Datum: rear end of a sleeve, 11.2 mm bore and 12 outside; x forward, z up.
- Closes the sleeve, holds two fixed air stubs and limits a slider's travel.
- Stubs: steel tube 1.99 to 2.02 mm, running along x at y = −2.1, z = 7.2. Each turns down, with a 3 mm bend, into a leg at x = 10.5 (pipe to the rear) or 23.5 (pipe to the front). Each must be adjustable 1.5 mm either way along x, and then stay put.
- 2 mm rubber tubes hang from the legs and fold below them.
- The sleeve is slit on top from y = −4.1 to 2.7, as far as x = 33.
- Slider: fills y above 2.5. From there a bridge above z = 3.7 and a lug below z = −1 reach in to y = −0.7. At zero its rear face is at x = 9.25, the bridge runs from 10.8 to 21.2, the front of the lug is at 31.5, and from 42 on the slider fills the bore. Stop it at −2.25 and +4.25 mm, against 4.2 N.
- Retaining pin: 3 mm, x = 3.5, 60° from z toward y.
- 100 a year.

Stub positions and stops together decide when the valves open, so I put them all in one piece. It is printed in PA12, and the seats are reamed.

The body is 10.8 mm in diameter with a 12 mm flange. Its shoulder at x = 7 is the rear stop, and a 2 mm wall at x = 35.75 is the front one. A cheek along one side joins them and leaves 1.5 mm from the stubs' centreline for the tubes to fold.

Two fins, 3.6 mm wide and 5 long, stand up through the slit. Their 1.97 mm seats grip the stubs with 0.02 to 0.05 mm of interference, so a stub can be pushed for trimming and then holds by friction alone. The fins start 4.5 mm from the legs: 3 for the bend and 1.5 for the trim.

The part in OpenSCAD (millimetres):

```openscad
// End plug. It carries all that sets the valves: both fixed stubs in its fins, and both stops, its shoulder and the wall at the end of its cheek

$fn = 96;
eps = 0.01;

SLEEVE_D = 12;
STROKE = 6.5;  // the slider's whole travel
HOLD = 1;  // how far ahead of its zero both tubes are kinked shut
FILL = HOLD + STROKE / 2;
KINK_LEAD = 3;
TRIM = 1.5;
MOVING_Y = 1;
FIXED_Y = -2.1;
FIXED_Z = 1.2;
STUB_DROP = 3;
STUB_BEND_R = 3;
STUB_SEAT_D = 1.97;
SUPPLY_LEG_X = 10.5;
LEG_PITCH = 7;
FILL_LEG_X = SUPPLY_LEG_X + KINK_LEAD - HOLD;
EXHAUST_LEG_X = FILL_LEG_X + LEG_PITCH;
VENT_LEG_X = EXHAUST_LEG_X + HOLD + KINK_LEAD;
// the plug's two fins stand out through the slit and hold the fixed stubs
FIN_W = 3.6;
FIN_L = 5;
FIN_FROM_LEG = STUB_BEND_R + TRIM;
PIPE_Z = FIXED_Z + STUB_DROP + STUB_BEND_R;
PLUG_D = 10.8;
PLUG_L = 7;
FLANGE_L = 1.5;
LEAD_IN = 0.5;
PLUG_ROOF_Z = 2;
// the tubes fold between a cheek of the plug and one of the slider
CHEEK_ROOM = 1.5;
CHEEK_PLAY = 0.5;
PLUG_CHEEK_Y = FIXED_Y - CHEEK_ROOM;
SLIDER_CHEEK_Y = MOVING_Y + CHEEK_ROOM;
LUG_X = 29;
LUG_L = 2.5;
STOP_L = 2;
STOP_X = LUG_X + LUG_L + FILL;
PLUG_SEAT_D = 2.97;
PLUG_PIN_X = 3.5;
PLUG_CLOCK = 60;

end = STOP_X + STOP_L;
front_fin = VENT_LEG_X + FIN_FROM_LEG;

// A solid revolved about X, from (x, diameter) corners.
module turned(outline) {
    rotate([0, 90, 0])
        rotate_extrude()
            polygon([for (p = outline) [p[1] / 2, p[0]]]);
}

module body() {
    difference() {
        turned([[-FLANGE_L, 0], [-FLANGE_L, SLEEVE_D - 2 * LEAD_IN], [LEAD_IN - FLANGE_L, SLEEVE_D], [0, SLEEVE_D], [0, PLUG_D],
                [end - LEAD_IN, PLUG_D], [end, PLUG_D - 2 * LEAD_IN], [end, 0]]);
        translate([PLUG_L, SLIDER_CHEEK_Y - CHEEK_PLAY, -SLEEVE_D / 2])
            cube([end, SLEEVE_D, SLEEVE_D]);
        translate([0, PLUG_CHEEK_Y + SLEEVE_D, 0])
            rotate([90, 0, 0])
                linear_extrude(SLEEVE_D)
                    polygon([[PLUG_L, -PLUG_D], [STOP_X, -PLUG_D], [STOP_X, PLUG_ROOF_Z],
                             [front_fin, PLUG_ROOF_Z], [front_fin, PLUG_D], [PLUG_L, PLUG_D]]);
    }
}

module fin() {
    rotate([90, 0, 90])
        linear_extrude(FIN_L)
            difference() {
                union() {
                    translate([FIXED_Y - FIN_W / 2, PLUG_ROOF_Z])
                        square([FIN_W, PIPE_Z - PLUG_ROOF_Z + eps]);
                    translate([FIXED_Y, PIPE_Z])
                        circle(d = FIN_W);
                }
                translate([FIXED_Y, PIPE_Z])
                    circle(d = STUB_SEAT_D);
            }
}

difference() {
    union() {
        body();
        for (start = [SUPPLY_LEG_X - FIN_FROM_LEG - FIN_L, front_fin])
            translate([start, 0, 0])
                fin();
    }
    translate([PLUG_PIN_X, 0, 0])
        rotate([-PLUG_CLOCK, 0, 0])
            cylinder(d = PLUG_SEAT_D, h = SLEEVE_D, center = true);
}
```
